- Driven lever of a gripper finger. Origin at its pivot in the casing; x points to the outer link's hinge.
- Casing: 5 mm axle, in a slot 10.3 mm wide with a round opening of 8.3 mm radius, which the crank must keep closed over 44° of swing. A floor 5 mm below the x axis stops it when open.
- Worm-wheel sector: 4.76 mm thick, but 7.94 mm beyond a radius of 19.4 mm, where it must clear the crank; 8 mm hub radius, on the same axle; held by a 4 mm pin at radius 14 mm, 166° from x. It brings 11 N m.
- Outer link: 5 mm hinge pin at x = 31.75, up to 360 N, in a slot 10.3 mm wide. The link rests on the crank at y = 15.7 with about 400 N, and swings away from it.
- A 5 mm pin at (31.75, 9.7) must be able to lock the two together.
- Both pivots take 6 mm bushes. Dry, visible; 8,000 a year.

The crank is a flat plate 10 mm thick, which leaves 0.3 mm in both slots. It is milled from 7075-T6 and anodised.

Around the axle it has a round hub of 8 mm radius. It turns in the casing's opening with 0.3 mm to spare, so the gap stays the same at every angle.

The hub and the tail behind it are forked, with a slot of 4.86 mm for the sector. Each cheek is 2.57 mm thick. The pin takes 11 / 0.014 = 790 N, or 38 MPa on the cheeks. Bending at the axle's hole is about 53 MPa. It is highest just outside the hub, 7.35 mm from the axle, where the arm is 10 mm high and still forked: 11 × (31.75 - 7.35) / 31.75 = 8.5 N m on two cheeks of 2.57 mm gives about 100 MPa, a fifth of what 7075-T6 yields at.

A hump rises beside the far hinge and ends in a flat at y = 15.7, the outer link's stop. One corner stands 0.04 mm proud to take up the play of the pivots. The hump also has room for the locking hole.

The hinge's bush bears 360 / (5 × 10) = 7 MPa. The hump has a further countersunk hole, and the end face a small one that runs into the locking hole. Nothing in the gripper uses either, so both should be left out before the crank is made.

CAD program (build123d, mm):

```python
"""Crank."""

from math import acos, atan2, cos, degrees, radians, sin, tan
from build123d import *

DOWEL_PRESS = 0.01
DRAFT = 1.5
DRILL_POINT = 118
PIVOT_D = 5
BUSH_D = 6
CRANK_HUB = 8
HUB_BLEND = 2.5
CRANK_FORK = CRANK_HUB + 0.2
STOP_RISE = 0.04
CRANK_END_HOLE = 2.5
CRANK = 31.75
CRANK_T = 10
CRANK_R = 5
HUMP = Vector(23.7, 9.7)
HUMP_R = 6
HUMP_HOLE = 3.2
HUMP_SINK = 5.5
SECTOR_T = 4.76
SECTOR_ANGLE = 166
SECTOR_DOWEL = 14


def polar(r, angle):
    return Vector(r * cos(radians(angle)), r * sin(radians(angle)))


def heading(v):
    return degrees(atan2(v.Y, v.X))


def lean(height, angle=DRAFT):
    return height * tan(radians(angle))


STOP_FACE = HUMP.Y + HUMP_R


def outline(*corners):
    """A polygon. A corner's third number rounds it, or chamfers it if negative."""
    with BuildSketch() as sketch:
        Polygon(*[c[:2] for c in corners], align=None)
        for x, y, size in (c for c in corners if len(c) > 2):
            corner = sketch.vertices().sort_by_distance((x, y, 0))[0]
            if size > 0:
                fillet(corner, size)
            else:
                chamfer(corner, -size)
    return sketch.sketch


def half_section(*corners):
    """An outline of radii and heights, to be revolved about z."""
    return Plane.XZ * outline(*corners)


def wrapped(*circles):
    """The outline that runs anticlockwise round circles (centre, radius); a negative radius is a hollow."""
    circles = [(Vector(centre), r) for centre, r in circles]
    lines = []
    for (a, ra), (b, rb) in zip(circles, circles[1:] + circles[:1]):
        side = polar(1, heading(b - a) - degrees(acos((ra - rb) / (b - a).length)))
        lines.append((a + side * ra, b + side * rb))
    with BuildSketch() as sketch:
        with BuildLine():
            for (start, end), (onward, _) in zip(lines, lines[1:] + lines[:1]):
                Line(start, end)
                if (onward - end).length > 1e-6:
                    TangentArc(end, onward, tangent=end - start)
        make_face()
    return sketch.sketch


def hole(*steps, point=False, sink=0, above=0.3):
    """What a hole takes away: steps of (diameter, depth) down from z = 0, with a drill point or a countersink."""
    corners, top = [(0, above)], above
    if sink:
        corners, top = [(0, above), (sink / 2, above), (sink / 2, 0)], (steps[0][0] - sink) / 2
    for d, depth in steps:
        corners += [(d / 2, top), (d / 2, -depth)]
        top = -depth
    with BuildPart() as cutter:
        revolve(half_section(*corners, (0, top - point * lean(steps[-1][0] / 2, 90 - DRILL_POINT / 2))), Axis.Z)
    return cutter.part


def tight(d):
    """The reamer for a dowel that is pressed in."""
    return d - 2 * DOWEL_PRESS


def cut(cutter, places):
    add([place * cutter for place in places], mode=Mode.SUBTRACT)


def crank_outline():
    with BuildSketch() as crank:
        add(wrapped(((0, 0), CRANK_R), ((CRANK, 0), CRANK_R), ((CRANK, STOP_FACE - CRANK_R), CRANK_R), (HUMP, HUMP_R + STOP_RISE), ((12.5, 10.1), -5)))
        add(wrapped(((0, 0), CRANK_R), (polar(SECTOR_DOWEL, SECTOR_ANGLE), CRANK_R)))
        Circle(CRANK_HUB)
        fillet(crank.vertices().sort_by_distance((0, 0, 0))[:4], HUB_BLEND)
    return crank.sketch


CRANK_END = Pos(CRANK + CRANK_R, HUMP.Y) * Rot(0, 90, 0)
HUMP_FACES = [Pos(HUMP) * Rot(turn, 0, 0) * Pos(0, 0, CRANK_T / 2) for turn in (0, 180)]

with BuildPart() as crank:
    extrude(crank_outline(), amount=CRANK_T / 2, both=True)
    with Locations((CRANK_FORK, 0)):
        Box(30, 30, SECTOR_T + 0.1, align=(Align.MAX, Align.CENTER, Align.CENTER), mode=Mode.SUBTRACT)
    with Locations((0, 0), (CRANK, 0)):
        Hole(BUSH_D / 2)
    with Locations(polar(SECTOR_DOWEL, SECTOR_ANGLE)):
        Hole(tight(4) / 2)
    cut(hole((HUMP_HOLE, CRANK_T), sink=HUMP_SINK), HUMP_FACES)
    with Locations((CRANK, HUMP.Y)):
        Hole(PIVOT_D / 2)
    cut(hole((CRANK_END_HOLE, CRANK_R)), [CRANK_END])

result = crank.part
```
